A short cross shaft in a sewer crawler's wheel drive takes torque from a bevel wheel inside the dry hull to a spur pinion in the greased gear case beside it. From the bevel wheel's inboard face outward, it carries that wheel (12 mm bore, 4 mm keyway) at 0 to 11.5 mm, a 12 x 21 x 5 ball bearing at 11.5 to 16.5, the pinion (12 mm bore, 4 mm keyway) at 16.5 to 25.5 and a second such bearing at 26.5 to 31.5. With bearings and pinion already on, it enters the hull from outside, and the bevel wheel is added by hand from within; it turns at 111 rpm with up to 6.7 N m, and 400 are needed a year.

No seal runs on this shaft, and it lives in grease and dry gas, so plain C45 does, turned and left unhardened.

The order of assembly sets the diameters. Bearings and pinion sit on 12.01 mm. The bevel wheel's seat is 11.97 mm, so the inner bearing passes over it and the wheel slides on afterwards. A circlip groove, 11.5 across and 1.1 wide, then keeps the wheel against the bearing, and the shaft runs 2.5 mm past the wheel's face to hold it. A 1 mm collar, 14.5 across, separates the pinion from the outer bearing.

Both keyways are 4 mm wide and 8 long, on the same side, so they are milled in one clamping. The pinion is 9 mm wide: a keyway of 10 would cut through the collar and leave a feather edge where the outer bearing seats, while one of 8 ends 1 mm short of the collar. Both are 2.5 deep, which leaves about 9.5 mm of shaft: 16 × 6,700 / (π × 9.5³) = 40 MPa in torsion, low for C45. The keys must be bought to match, as 4 x 4 x 8, two for each shaft. Each bears on its wheel over 4 mm of straight flank, 1.5 high: 6,700 / (6 × 4 × 1.5) = 186 MPa, where a C45 key yields at about 340.

The part in FreeCAD (millimetres):

```python
"""Drive shaft, along z, which points outward. z = 0 is its inboard end; the bevel wheel's inboard face is at z = 2.5.
Lengths named _Y are measured from the crawler's centre plane."""

import math
import FreeCAD as App
import Part
from FreeCAD import Vector

UP = Vector(0, 0, 1)
FORE = Vector(1, 0, 0)
B6801 = (12, 21, 5)
B6802 = (15, 24, 5)
KEYWAY = {4: (2.5, 1.8), 5: (3, 2.3)}  # DIN 6885: depth in the shaft, in the hub
CIRCLIP = {12: (11.5, 1, 3.3, 1.8), 15: (14.3, 1, 3.6, 2.2), 20: (19, 1.2, 4, 2.6), 28: (26.6, 1.5, 4.7, 3.2)}  # DIN 471: groove, thickness, lug, width
SLIP = 0.03  # comes off a shaft that slides into its hub
TIGHT = 0.01  # k5: goes onto a shaft under a bearing's inner ring
HULL_Y = 53
TUB_Y = 37
GEAR_FLOOR_Y = 43
COLLAR_L = 1
INNER_BEARING_Y = GEAR_FLOOR_Y - B6802[2]
DRIVE_SHAFT_Y, BEVEL_Y = 24, 26.5
PINION_KEY = (4, 8)  # width, length; the pinion's keyway ends short of the collar


def corners(points):
    """A closed outline; a third number on a point chamfers that corner."""
    out = []
    for before, here, after in zip([points[-1], *points], points, [*points[1:], points[0]]):
        if len(here) == 2:
            out.append(here)
            continue
        for other in (before, after):
            share = here[2] / math.dist(here[:2], other[:2])
            out.append((here[0] + (other[0] - here[0]) * share, here[1] + (other[1] - here[1]) * share))
    return out


def half_section(points):
    """The sketch of a turned piece, from (radius, z) points."""
    vectors = [Vector(r, 0, z) for r, z in corners(points)]
    return Part.Face(Part.makePolygon(vectors + vectors[:1]))


def stadium(half_length, radius):
    a, b = half_length, half_length + radius
    return Part.Face(Part.Wire([
        Part.LineSegment(Vector(-a, -radius, 0), Vector(a, -radius, 0)).toShape(),
        Part.Arc(Vector(a, -radius, 0), Vector(b, 0, 0), Vector(a, radius, 0)).toShape(),
        Part.LineSegment(Vector(a, radius, 0), Vector(-a, radius, 0)).toShape(),
        Part.Arc(Vector(-a, radius, 0), Vector(-b, 0, 0), Vector(-a, -radius, 0)).toShape(),
    ]))


def shaft_keyway(shaft, key, z):
    """Closed, on the +x side of a shaft along z."""
    width, length = key
    sketch = stadium((length - width) / 2, width / 2)
    sketch.Placement = App.Placement(Vector(shaft / 2 - KEYWAY[width][0], 0, z), App.Rotation(Vector(0, 1, 0), 90))
    return sketch.extrude(FORE * (2 * width))


def seat_r(bearing):
    return (bearing[0] + TIGHT) / 2


def circlip_groove(bearing, r, z0, z1):
    floor = CIRCLIP[bearing[0]][0] / 2
    return [(r, z0), (floor, z0), (floor, z1), (r, z1)]


BEVEL_KEY_Y = TUB_Y - 0.2 - PINION_KEY[1] / 2


def drive_shaft_section():
    r, bevel, collar, end = seat_r(B6801), (B6801[0] - SLIP) / 2, HULL_Y - COLLAR_L, HULL_Y + B6801[2]
    points = [(0, DRIVE_SHAFT_Y), (bevel, DRIVE_SHAFT_Y, 0.5), *circlip_groove(B6801, bevel, BEVEL_Y - 1.1, BEVEL_Y), (bevel, INNER_BEARING_Y - 0.5), (r, INNER_BEARING_Y),
              (r, collar), (7.25, collar), (7.25, HULL_Y), (r, HULL_Y), (r, end, 0.5), (0, end)]
    return [(r, y - DRIVE_SHAFT_Y, *rest) for r, y, *rest in points]


shaft = half_section(drive_shaft_section()).revolve(Vector(0, 0, 0), UP, 360)
for y in (BEVEL_KEY_Y, GEAR_FLOOR_Y + PINION_KEY[1] / 2):
    shaft = shaft.cut(shaft_keyway(B6801[0], PINION_KEY, y - DRIVE_SHAFT_Y))

result = shaft
Part.show(result)
```
